Behind the bristle roller of a floor robot, dirt escapes under the frame of the suction mouth. A part is needed that closes this gap.

- Mouth: 147.3 mm long. Its rear edge is the datum for lengths; heights are from the floor.
- The frame's underside is 5.7 mm up.
- Behind the edge, a bar clamps the part to the frame in a gap from 8.7 to 9.7 mm up. Four 2.2 mm screws pass through it, 6.5 mm behind the edge, at 40.7 mm pitch, centred on the mouth.
- There is room for 11 mm behind the edge, but only for 8.2 mm at the frame's two latches, which are 14 mm wide and stand 41 mm to either side of the mouth's middle.
- It must not lift the robot or scratch floors, and must give way to 5 mm door strips in both directions.
- 100,000 a year.

To close the gap without carrying weight, the part must be soft and just miss the floor. I mould it in TPE as an L: a flat flange in the clamp and a blade standing down from its front edge. Cut sheet would have to be folded round the mouth's edge and would spring back.

The blade is 1 mm thick, thinning to 0.8 at its tip, and ends 0.3 mm above the floor. Below the frame 5.4 mm of it is free to bend at a door strip. Over a 5 mm strip the frame leaves only 0.7 mm, so the folded tip is squeezed as it passes, which is to be tested. The frame's edge stands close behind the blade and backs it while the robot drives forward. The blade is 146.6 mm long, 0.3 to 0.4 short of the mouth at each end.

The flange is 1 mm thick, as the clamping gap is. Four 2.5 mm holes pass the screws, and the flange widens round each of them so that the soft material doesn't tear out. The mould parts at the flange and needs no slide.

CAD program (FreeCAD, mm):

```python
"""Guard lip. The soft blade that skims the floor behind the roller.

+z points down to the floor, at z = 74.7, and +y to the rear; the mouth's rear edge lies at y = 52."""

import FreeCAD as App
import Part
from FreeCAD import Vector

CLEAR = 2.5
BELLY = 66
MOUTH_X, MOUTH_Y = (-74.7, 72.7), (10.5, 52)
GUARD_MID = -1
LIP_SCREW_Y = 58.5
LIP_SCREW_PITCH = 40.7
LIP_Z = 74.4  # the lip skims the floor, which lies at 74.7

LIP_SCREWS = [(GUARD_MID + (k - 1.5) * LIP_SCREW_PITCH, LIP_SCREW_Y) for k in range(4)]

x0, x1 = MOUTH_X[0] + 0.4, MOUTH_X[1] - 0.4
y = MOUTH_Y[1] - 0.3

flange = Part.makeBox(x1 - x0, 59.9 - (y - 1), 1, Vector(x0, y - 1, BELLY - 1))
ears = [Part.makeCylinder(3.2, 1, Vector(*at, BELLY - 1)) for at in LIP_SCREWS]

profile = [(y - 1, BELLY), (y, BELLY), (y - 0.1, LIP_Z), (y - 0.9, LIP_Z)]
wire = Part.makePolygon([Vector(x0, *p) for p in [*profile, profile[0]]])
blade = Part.Face(wire).extrude(Vector(x1 - x0, 0, 0))

lip = flange.multiFuse([*ears, blade]).removeSplitter()
for at in LIP_SCREWS:
    lip = lip.cut(Part.makeCylinder(CLEAR / 2, 3, Vector(*at, BELLY - 2)))

result = lip
Part.show(result)
```
